Each driven wheel of a 585 kg robot turns on a stub shaft, and this housing holds the shaft's bearings on the wheel's swing arm. We build 40 a year.

Distances run outward from the arm's face.
- The arm is a 10 mm plate with a 45 mm hole on the wheel's axis and four holes for M8 on an 85 mm circle. The same screws run on into a reducer behind it.
- Two sealed 6205 bearings (25 × 52 × 15), with a 39 mm spacer between their inner rings.
- A shaft collar of 32 mm diameter begins at 69 mm, and the wheel's inner face is at 74 mm.
- The wheel's load acts at 101.5 mm: 850 N in normal running, 2,900 N when the arm bottoms.
- Wet floors and wash-down.

The two bearings must share one axis, so both sit in a single straight bore, turned in one chucking from S235 bar. The bore is 51.98 mm, a light press on the outer rings.

A 3 mm lip with a 45 mm opening stops the outer bearing and lets the 32 mm collar through. The arm's plate, also open to 45 mm, closes the other end, so no retaining ring is needed. The housing is 72 mm long and stays 2 mm clear of the wheel.

The flange is 108 mm across and 10 mm thick, with four 9 mm holes. The body is 66 mm, which leaves a 7 mm wall and 3 mm beside the screw heads. At the flange's root, 2,900 N × 91.5 mm gives 265 N m and about 15 MPa, so stiffness and screw room set the size. Zinc plating protects it, but the bore is masked and greased instead: 8 µm of zinc on its wall would close it by 0.016 mm, and the press on the rings would grow from 0.02 to 0.036 mm.

CAD program (build123d, mm):

```python
"""Bearing housing. Seats two 6205 bearings."""

import math
from build123d import *

HOUSING_D = 66
HOUSING_FLANGE_D = 108
HOUSING_FLANGE_T = 10
HOUSING_L = 72
HOUSING_LIP = 3
HOUSING_PCD = 85
B6205, B6204 = (25, 33.6, 52, 15), (20, 28.6, 47, 14)  # bore, inner ring, outside, width
HOUSING_SEAT, ROLLER_SEAT = (size[2] - 0.02 for size in (B6205, B6204))  # N7 in steel
CLEAR = {3: 3.4, 4: 4.5, 5: 5.5, 6: 6.6, 8: 9, 10: 11, 14: 15}


def turned(profile):
    """A body of revolution about z, from (diameter, z) corners."""
    with BuildSketch(Plane.XZ) as section:
        Polygon(*[(d / 2, z) for d, z in profile], align=None)
    revolve(section.sketch, Axis.Z)


def circle_of(pcd, count=4, start=45):
    """Points on a pitch circle."""
    return [(pcd / 2 * math.cos(a), pcd / 2 * math.sin(a)) for a in (math.radians(start + 360 * k / count) for k in range(count))]


HOUSING_OUTSIDE = [(HOUSING_FLANGE_D - 2, 0), (HOUSING_FLANGE_D, 1), (HOUSING_FLANGE_D, HOUSING_FLANGE_T), (HOUSING_D, HOUSING_FLANGE_T), (HOUSING_D, HOUSING_L - 1), (HOUSING_D - 2, HOUSING_L)]
HOUSING_INSIDE = [(HOUSING_SEAT + 2, 0), (HOUSING_SEAT, 1), (HOUSING_SEAT, HOUSING_L - HOUSING_LIP), (45, HOUSING_L - HOUSING_LIP), (45, HOUSING_L)]

with BuildPart() as housing:
    turned(HOUSING_OUTSIDE + HOUSING_INSIDE[::-1])
    with Locations(*circle_of(HOUSING_PCD)):
        Hole(CLEAR[8] / 2)

result = housing.part
```
